- Carries the bearing of a cable drum from the rim of its end frame, straight above and straight below the shaft.
- Datum: the shaft's axis.
- Hub ring: outside radius 120. Rim: inside radius 385. Both are 70 wide along the shaft and lie in line.
- The full drum weighs 615 kg and rests on two bearings, so this end takes 3 kN, plus up to 1 kN of cable pull.
- Level spokes at shaft height share the load and take most of the sideways pull.
- The end frame is open to mud and water.
- Two per machine, 60 a year.

With so little load, the spoke is a matter of stiffness and simple welding. I make it a flat bar shape from 15 mm S355 plate, 70 mm wide to match both rings. Even with the whole 3 kN on one spoke, the stress is 3000 / (70 × 15) = 3 MPa.

Its length is 264.9 mm, slightly less than the 265 mm between the rings. A square end 15 mm thick meets the curved rim at its corners first, and the length allows for that. At the hub the ends' corners stand off by 0.2 mm, which a fillet weld bridges, so neither end needs a curve.

The part is laser-cut with no holes, and the same piece serves above and below the shaft.

The part in build123d (millimetres):

```python
"""Upright spoke, drawn lying flat: x runs along its length from the middle, y along the shaft, z through its thickness.

The shaft's axis lies 252.5 from the middle, beyond the hub end, at z = 7.5.
"""

import math
from functools import cache
from build123d import *

HOUSING_R = 400
RIM_W = 70
RIM_T = 15
HUB_R = 120
SPOKE_L, UPRIGHT_SPOKE_L = [math.sqrt((HOUSING_R - RIM_T) ** 2 - edge ** 2) - HUB_R for edge in (RIM_T, RIM_T / 2)]
Z = Vector(0, 0, 1)


def sin(degrees):
    return math.sin(math.radians(degrees))


def cos(degrees):
    return math.cos(math.radians(degrees))


def span(ends):
    return ends[1] - ends[0]


def outline(*corners, mode=Mode.ADD):
    """A polygon in the open sketch; a third number rounds that corner."""
    points, turns = [Vector(*c[:2]) for c in corners], []
    for k, (corner, p) in enumerate(zip(corners, points)):
        if len(corner) > 2:
            u, v = (points[k - 1] - p).normalized(), (points[(k + 1) % len(points)] - p).normalized()
            half = u.get_angle(v) / 2
            reach = corner[2] * cos(half) / sin(half)
            turns.append((p + u * reach, p + (u + v).normalized() * corner[2] * (1 / sin(half) - 1), p + v * reach))
        else:
            turns.append((p,))
    edges = []
    for before, turn in zip(turns[-1:] + turns, turns):
        if (before[-1] - turn[0]).length > 1e-6:
            edges.append(Edge.make_line(before[-1], turn[0]))
        if len(turn) > 1:
            edges.append(Edge.make_three_point_arc(*turn))
    add(Face(Wire(edges)), mode=mode)


def panel(us, vs, r=0, mode=Mode.ADD):
    """A rectangle between two pairs of coordinates."""
    outline(*[(us[i], vs[j], r) if r else (us[i], vs[j]) for i, j in ((0, 0), (1, 0), (1, 1), (0, 1))], mode=mode)


def block(xs, ys, zs, r=0, mode=Mode.ADD):
    """A box between three pairs of coordinates, its upright edges rounded by r."""
    with BuildSketch(Plane.XY.offset(zs[0]), mode=Mode.PRIVATE) as plan:
        panel(xs, ys, r)
    extrude(plan.sketch, amount=span(zs), dir=Z, mode=mode)


def plain_plate(us, vs, t, r=0):
    with BuildPart() as plate:
        block(us, vs, (0, t), r)
    return plate.part


@cache
def make_upright_spoke():
    return plain_plate((-UPRIGHT_SPOKE_L / 2, UPRIGHT_SPOKE_L / 2), (-RIM_W / 2, RIM_W / 2), RIM_T)


result = make_upright_spoke()
```
